A sling under the right calf takes a pull that comes down past the knee, and this strap joins the sling's outer end to a buckle. Measured from the knee's axis, the sling is a 20 mm strap centred 239 mm lower, across the back of the leg. The buckle's middle lies 85 mm lower, 104° round from the front on the outer side; its lower bar is 3 mm thick, in a 21 mm slot, and jams a strap that is set by hand. The pull is 100 N at worst. The length must be set on the wearer, over knit trousers. Their side zip, 14 mm wide and 1 mm thick, runs up under the buckle. We need five a year.

Calves differ more than bones do, so the upper end has to be adjustable. It comes in under the buckle's lower bar, turns round it and leaves a free tail of 45 mm, enough to grip with two fingers and pull tight.

The strap is polyester webbing, 20 mm wide for the 21 mm slot and 1 mm thick, so it bends sharply round a 3 mm bar; 100 N gives 5 MPa. The lower end lies 252 mm below the knee's axis, 164° round from the front. That is 3 mm past the sling's lower edge, so the sling's stitches catch its full width. From there it climbs round the outside of the calf in nearly straight runs, because webbing would stand up on one edge if it were forced into a curve. Both ends are hot-cut.

The part in build123d (millimetres):

```python
"""Outer calf strap. Set by hand at its buckle. z runs up the leg, and the knee's axis lies at z = 495."""

import math
from bisect import bisect
from collections import namedtuple
from build123d import *

LEFT, RIGHT = 1, -1  # the wearer faces -y
LEG_ROWS = [(110, 108, 186, -45, 43, 0, 2.1), (175, 105, 188, -42, 51, 0, 2.1), (240, 97, 192, -42, 60, 0, 2.1),
            (310, 79, 195, -46, 69, 0, 2.1), (375, 73, 196, -49, 75, 0, 2.1), (430, 69, 192, -52, 73, 0, 2.1),
            (480, 62, 183, -59, 68, 0, 2.1), (530, 53, 178, -71, 68, 0, 2.1), (580, 43, 177, -81, 73, 0, 2.1),
            (630, 30, 178, -89, 79, 0, 2.1), (680, 6, 180, -97, 83, 0, 2.1), (750, -38, 185, -108, 88, 0, 2.2),
            (815, -84, 185, -116, 101, 0, 2.2), (870, -126, 178, -118, 109, 0, 2.3), (930, -158, 164, -113, 104, 0, 2.3)]
SLIM = 15
NARROW = 20
MEDIUM = 25
WIDE = 38
THIN = 1
BAR_D = 3
LAP_GAP = 0.5
CUFF_TAIL = 45
BUCKLE = {SLIM: (38, 7), NARROW: (44, 8), MEDIUM: (56, 9), WIDE: (68, 11)}  # length, height
sind = lambda a: math.sin(math.radians(a))
cosd = lambda a: math.cos(math.radians(a))
tand = lambda a: math.tan(math.radians(a))
Y = Vector(0, 1, 0)
Z = Vector(0, 0, 1)


def sided(rows, side):
    return rows if side == LEFT else [(r[0], -r[2], -r[1], *r[3:]) for r in rows]


def row_at(rows, s):
    """The row at station s, on a curve that passes through the rows and never overshoots them."""
    k = min(max(bisect([r[0] for r in rows], s) - 1, 0), len(rows) - 2)
    rate = lambda i: [(q - p) / (rows[i + 1][0] - rows[i][0]) for p, q in zip(rows[i], rows[i + 1])]
    slope = lambda i: [2 * p * q / (p + q) if p * q > 0 else 0 for p, q in zip(rate(max(i - 1, 0)), rate(min(i, len(rows) - 2)))]
    h = rows[k + 1][0] - rows[k][0]
    t = (s - rows[k][0]) / h
    return [(1 + 2 * t) * (1 - t) ** 2 * a + t * (1 - t) ** 2 * h * p + t * t * (3 - 2 * t) * b + t * t * (t - 1) * h * q
            for a, b, p, q in zip(rows[k], rows[k + 1], slope(k), slope(k + 1))]


def skin(rows, s, angle, lift=0.0):
    """The point at station s, so many degrees round from the front (90: toward +x), lifted off the form."""
    _, x0, x1, y0, y1, mid, n = row_at(rows, s)
    u, v = sind(angle), -cosd(angle)
    r = (abs(u) ** n + abs(v) ** n) ** (-1 / n)
    point = Vector((x0 + x1) / 2 + (x1 - x0) / 2 * r * u, mid + r * v * (y1 - mid if v > 0 else mid - y0), s)
    return point + facing(rows, s, angle) * lift if lift else point


def facing(rows, s, angle):
    """The outward normal of the form."""
    return (skin(rows, s, angle + 0.5) - skin(rows, s, angle - 0.5)).cross(skin(rows, s + 1, angle) - skin(rows, s - 1, angle)).normalized()


def seat_on(rows, s, angle, heading, lift=0.0):
    """A plane that touches the form; its x points so many degrees up from the way round."""
    up = facing(rows, s, angle)
    level = Z.cross(up).normalized()
    return Plane(skin(rows, s, angle, lift), x_dir=level * cosd(heading) + up.cross(level) * sind(heading), z_dir=up)


Stop = namedtuple("Stop", "at up width radius axis", defaults=(None, None, None, None))
Rib = namedtuple("Rib", "at across up half flat flat_across")  # a straight line across a strap, in space and in the flat
Fold = namedtuple("Fold", "flat flat_across half angle radius")


def slant(axis, way):
    return axis.dot(way) / axis.cross(way).length


def point(plane, x, y=0, z=0):
    return plane.from_local_coords((x, y, z))


def lying(rows, places, lift, thick):
    """The stops of a strap that touches a form at the places (station, angle, and a lift or width of its own)."""
    places = [(*p, *(lift, None)[len(p) - 2:]) for p in places]
    touch = lambda s, a, up: skin(rows, s, a, up + thick / 2)
    stops = [Stop(touch(*places[0][:3]), facing(rows, *places[0][:2]), places[0][3])]
    for a, b in zip(places, places[1:]):
        middle = [(p + q) / 2 for p, q in zip(a[:3], b[:3])]
        up, chord = facing(rows, *middle[:2]), (touch(*a[:3]) + touch(*b[:3])) / 2
        stops.append(Stop(chord + up * 2 * (touch(*middle) - chord).dot(up), facing(rows, *b[:2]), b[3]))
    return stops + [Stop(touch(*places[-1][:3]), stops[-1].up, places[-1][3])]


def looped(seat, bar, thick, lead=14, back=16, bar_d=BAR_D, height=None, tail=False):
    """The stops of a strap's end that comes in under the bar at x = bar, wraps it and lies back on itself."""
    way, radius = math.copysign(1, bar), (bar_d + thick) / 2
    height = height or thick + bar_d / 2
    drop = 0 if tail else math.degrees(math.atan((2 * radius - thick - LAP_GAP) / back))
    top, turn = height + radius * tand(45 + drop / 2), bar - way * radius
    reach = back + radius if tail else (top - height + radius - thick - LAP_GAP) / tand(drop)
    return [Stop(point(seat, bar + way * lead, 0, height - radius), seat.z_dir),
            Stop(point(seat, turn, 0, height - radius), seat.x_dir, None, radius, seat.y_dir),
            Stop(point(seat, turn, 0, top), seat.z_dir, None, radius, seat.y_dir),
            Stop(point(seat, turn + way * reach, 0, top - reach * tand(drop)), seat.z_dir)]


def backward(stops):
    """The same run from its other end. A strap is laid from the fitting that squares it."""
    return [stop._replace(up=before.up) for stop, before in zip(stops[::-1], stops[-2::-1] + stops[:1])]


def fold_lines(stops, width):
    """Flat webbing only bends, about straight lines: gives that line at each stop, and the way each leg's face looks."""
    legs = [b.at - a.at for a, b in zip(stops, stops[1:])]
    ways, widths = [leg.normalized() for leg in legs], [stop.width or width for stop in stops]
    ups = [(stops[0].up - ways[0] * stops[0].up.dot(ways[0])).normalized()]
    axes = [ups[0].cross(ways[0])]
    for k, stop in enumerate(stops[1:-1], 1):
        before, after, across = ways[k - 1], ways[k], ups[-1].cross(ways[k - 1])
        if stop.axis is None:
            squared = 1 if k + 1 == len(legs) or stops[k + 1].axis else 0.7  # the next fold may lean the same way
            choice = [across * cosd(skew) + before * sind(skew) for skew in range(-78, 79)]
            crowding = lambda axis: widths[k] * max(abs(slant(axis, before) - slant(axes[-1], before)) / legs[k - 1].length, abs(slant(axis, after)) / legs[k].length * squared)
            axis = max(choice, key=lambda axis: abs(after.cross(axis).normalized().dot(stop.up.normalized())) - 0.0007 * crowding(axis) ** 2 - max(crowding(axis) - 1.2, 0))
        else:
            axis = (stop.axis - ups[-1] * stop.axis.dot(ups[-1])).normalized()
        axes.append(axis * math.copysign(1, axis.dot(across)))
        ups.append(after.cross(axes[-1]).normalized())
    return axes + [ups[-1].cross(ways[-1])], ups


def run_of(stops, width, thick, nose=0):
    """Lays webbing along the stops: gives its stretches, each a list of ribs, and its folds."""
    legs = [b.at - a.at for a, b in zip(stops, stops[1:])]
    ways, widths = [leg.normalized() for leg in legs], [stop.width or width for stop in stops]
    axes, ups = fold_lines(stops, width)
    turns = [0, *(math.atan2(-ups[k].dot(axes[k].cross(ups[k - 1])), ups[k].dot(ups[k - 1])) for k in range(1, len(legs))), 0]
    fixed = [nose if k in (0, len(legs)) else stop.radius and stop.radius * abs(math.tan(turns[k] / 2)) for k, stop in enumerate(stops)]

    def room(k, end):
        """How far the fold at one end of leg k may reach along it."""
        free = legs[k].length - max(widths[k: k + 2]) / 2 * abs(slant(axes[k], ways[k]) - slant(axes[k + 1], ways[k])) - 1.3 * thick
        other = 2 * k + 1 - end
        free = free / 2 if fixed[other] is None else free - fixed[other] * math.hypot(1, slant(axes[other], ways[k]))
        return free / math.hypot(1, slant(axes[end], ways[k]))

    last = Rib(stops[0].at, axes[0], ups[0], widths[0] / 2, Vector(), Y)
    stretches, folds = [], []
    for k in range(1, len(stops)):
        in_flat = lambda v: last.flat_across * v.dot(last.across) + last.flat_across.cross(Z) * v.dot(last.across.cross(last.up))
        axis, up, turn = axes[k], ups[k - 1], turns[k]
        if k == len(legs):
            stretches.append([last, Rib(stops[k].at, axis, up, widths[k] / 2, last.flat + in_flat(stops[k].at - last.at), in_flat(axis))])
            break
        back = fixed[k] or min(room(k - 1, k), room(k, k))
        assert back > 0, f"folds cross at stop {k}"
        turn = turn or 1e-7
        radius, ahead, leans = back / abs(math.tan(turn / 2)), axis.cross(up), [slant(axis, way) for way in ways[k - 1: k + 1]]
        sides = [widths[k] + (widths[j] - widths[k]) * back / (stops[j].at - stops[k].at).length for j in (k - 1, k + 1)]
        start = stops[k].at - (ahead + axis * leans[0]) * back
        flat, flat_axis, flat_ahead, ribs = last.flat + in_flat(start - last.at), in_flat(axis), in_flat(ahead), []
        for t in (0, 0.25, 0.5, 0.75, 1):
            drift, lean = back * (leans[0] * (2 * t - t * t) + leans[1] * t * t), leans[0] * (1 - t) + leans[1] * t
            wide = sides[0] * (1 - t) ** 2 + 2 * widths[k] * t * (1 - t) + sides[1] * t * t
            at = start + (ahead * math.sin(abs(turn) * t) + up * math.copysign(1 - math.cos(turn * t), turn)) * radius + axis * drift
            ribs.append(Rib(at, axis, up * math.cos(turn * t) - ahead * math.sin(turn * t), wide / 2 * math.hypot(1, lean),
                            flat + flat_ahead * radius * abs(turn) * t + flat_axis * drift, flat_axis))
        touching = (ribs[0].at - last.at).length < 0.3 * thick
        stretches += [[last, *ribs[1:]]] if touching else [[last, ribs[0]], ribs]
        folds.append(Fold(ribs[2].flat, flat_axis, max(r.half + abs((r.flat - ribs[2].flat).dot(flat_axis)) for r in ribs), math.degrees(turn), radius - thick / 2))
        last = ribs[-1]
    return stretches, folds


def strap(stops, width, thick, holes=(), nose=0):
    """A strap: its section swept from rib to rib, less its holes (plane, width, length) and the corners of its ends."""
    stretches, folds = run_of(stops, width, thick, nose)
    corners = lambda r: [r.at + r.across * r.half * i + r.up * thick / 2 * j for i, j in ((-1, -1), (1, -1), (1, 1), (-1, 1))]
    ends = (stretches[0][0], stretches[-1][-1])
    faces = [Face(Wire.make_polygon(corners(r))) for r in ends]
    for ribs in stretches:
        rails = [Edge.make_spline(list(points), parameters=list(range(len(ribs)))) for points in zip(*map(corners, ribs))]
        faces += [Face.make_surface_from_curves(rails[k - 1], rails[k]) for k in range(4)]
    swept = Solid(Shell(faces))
    cuts = []
    for plane, wide, long in holes:
        with BuildSketch(plane) as hole:
            SlotOverall(long, wide, rotation=90) if long > wide else Circle(wide / 2)
        cuts += hole.faces() if plane == Plane.XY else hole.sketch.faces()
    for rib, way in zip(ends, (1, -1)) if nose else ():
        with BuildSketch(Plane(rib.at, x_dir=rib.across.cross(rib.up) * way, z_dir=rib.up)) as end:
            with Locations((nose / 2 - 1, 0)):
                Rectangle(nose + 2, 2 * rib.half + 12)
            with Locations((2 * nose + 0.2, 0)):
                RectangleRounded(4 * nose, 2 * rib.half + 2, nose + 0.5, mode=Mode.SUBTRACT)
        cuts += end.sketch.faces()
    with BuildPart() as part:
        add(swept, clean=False)
        for face in cuts:
            extrude(face, thick + 1, both=True, mode=Mode.SUBTRACT, clean=False)
    piece = part.part
    piece.layout = (stretches, folds, thick, cuts)
    return piece


def buckle_bar(width):
    return BUCKLE[width][0] / 2 - BAR_D


RIGHT_LEG = sided(LEG_ROWS, RIGHT)
OVER = THIN + 0.05  # the lift over the trousers' zip
KNEE_BUCKLES = {"outer": seat_on(RIGHT_LEG, 410, -104, 64, OVER), "inner": seat_on(RIGHT_LEG, 410, 90, 112, 0.1)}
which = "outer"

run = {"outer": [(243, -164), (285, -153), (325, -139), (360, -126, OVER)], "inner": [(243, 164), (285, 141), (325, 122), (360, 108)]}[which]

result = strap(backward(lying(RIGHT_LEG, run, 0.1, THIN)[:-1] + looped(KNEE_BUCKLES[which], -buckle_bar(NARROW), THIN, 14, CUFF_TAIL, tail=True)), NARROW, THIN)
```
